To keep a handwheel on its shaft, an M6 socket screw in the shaft's end, with a head 10 mm across and 6 mm high, must draw the hub against a shoulder, and a washer has to carry the pull from screw to hub. The hub's 12 mm bore, with a keyway 1.8 mm deep, opens into a recess 54 mm across and 9 mm deep; measured from the recess floor, the shaft ends 1 mm below. Hands work close by with up to 25 N, nothing should stand out of the recess, coolant splashes in, and 600 a year are needed.

The screw's 10 mm head would pass straight into the 12 mm bore, so the washer has to bridge it. The keyway's corners reach 8.1 mm from the centre. A 20 mm washer with 0.5 mm broken edges still has 1.4 mm of flat beyond them, and a full ring of contact elsewhere.

It is 3 mm thick: with the 6 mm screw head that makes 9 mm, flush with the handwheel's front. A thicker one would push the head out towards the hand.

The washer is flat underneath. Since the shaft ends 1 mm below the recess floor, the washer lands on the hub and never on the shaft, and the screw's whole pull holds the handwheel. The hole is 6.6 mm, an ordinary clearance for M6.

Free-cutting steel bar is turned, drilled and parted off, which needs no tooling at 600 a year. Blackening gives some protection from coolant.

The part in build123d (millimetres):

```python
"""End washer."""

from math import dist
from build123d import *

EDGE = 0.5  # broken edges
END_WASHER_D = 20
END_WASHER_T = 3
CLEAR = {3: 3.4, 5: 5.5, 6: 6.6, 10: 10.5}


def chamfered(corners):
    """Corners (r, z) or (r, z, chamfer) as plain points."""
    points = []
    for n, (r, z, *size) in enumerate(corners):
        for other in (corners[n - 1], corners[(n + 1) % len(corners)]) if size else ():
            share = size[0] / dist((r, z), other[:2])
            points.append((r + (other[0] - r) * share, z + (other[1] - z) * share))
        if not size:
            points.append((r, z))
    return points


def ring(bore, outside, start, end, edge=EDGE):
    return [(bore / 2, start, EDGE), (outside / 2, start, edge), (outside / 2, end, edge), (bore / 2, end, EDGE)]


END_WASHER = ring(CLEAR[6], END_WASHER_D, 0, END_WASHER_T)
corners = END_WASHER

with BuildPart() as body:
    with BuildSketch(Plane.XZ):
        Polygon(*chamfered(corners), align=None)
    revolve(axis=Axis.Z)

result = body.part
```
